The front wall of a robot's aluminium control box has a spare mounting place that is normally unused. This part covers it.
- The wall is flat and 5 mm thick, with two M3 threads right through it, 32 mm apart, one above the other. Datum: midway between them.
- A lift bracket stands on the wall 14 mm to one side; the box's rounded corner begins 18 mm to the other.
- The lid's joint is 25 mm above the datum, the box's lower edge 33 mm below.
- Nothing may reach past the wall's inner face, where leads run.
- It carries no load but gets water splashes.
- Six a year are needed.

With no load to carry, this is a flat cover, laser-cut from aluminium sheet and anodised against the splashes.

It is 18 mm wide and 46 mm high. That leaves 5 mm to the lift bracket and 2 mm to the lid's joint, so the lid comes off without touching it. The corners are rounded to 2 mm for the hands that work there.

The sheet is 2 mm thick. An M3 x 6 screw then goes 4 mm into the 5 mm wall: enough thread for a cover, and its end stays 1 mm short of the leads. The two 3.4 mm holes leave 0.4 mm of play for the threads' position. Both threads open into the box and the strip itself doesn't seal, so the screws go in with thread sealant to keep the splashes out.

CAD program (CadQuery, mm):

```python
"""Blanking strip."""

import cadquery as cq

CLEAR = {3: 3.4, 4: 4.5, 5: 5.5, 6: 6.6}
STRIP_W = 18
STRIP_H = 46
STRIP_T = 2
STRIP_SPAN = 32


result = (
    cq.Workplane("XY")
    .box(STRIP_W, STRIP_H, STRIP_T, centered=(True, True, False))
    .edges("|Z")
    .fillet(2)
    .faces(">Z")
    .workplane(origin=(0, 0, STRIP_T))
    .rarray(1, STRIP_SPAN, 1, 2)
    .hole(CLEAR[3])
)
```
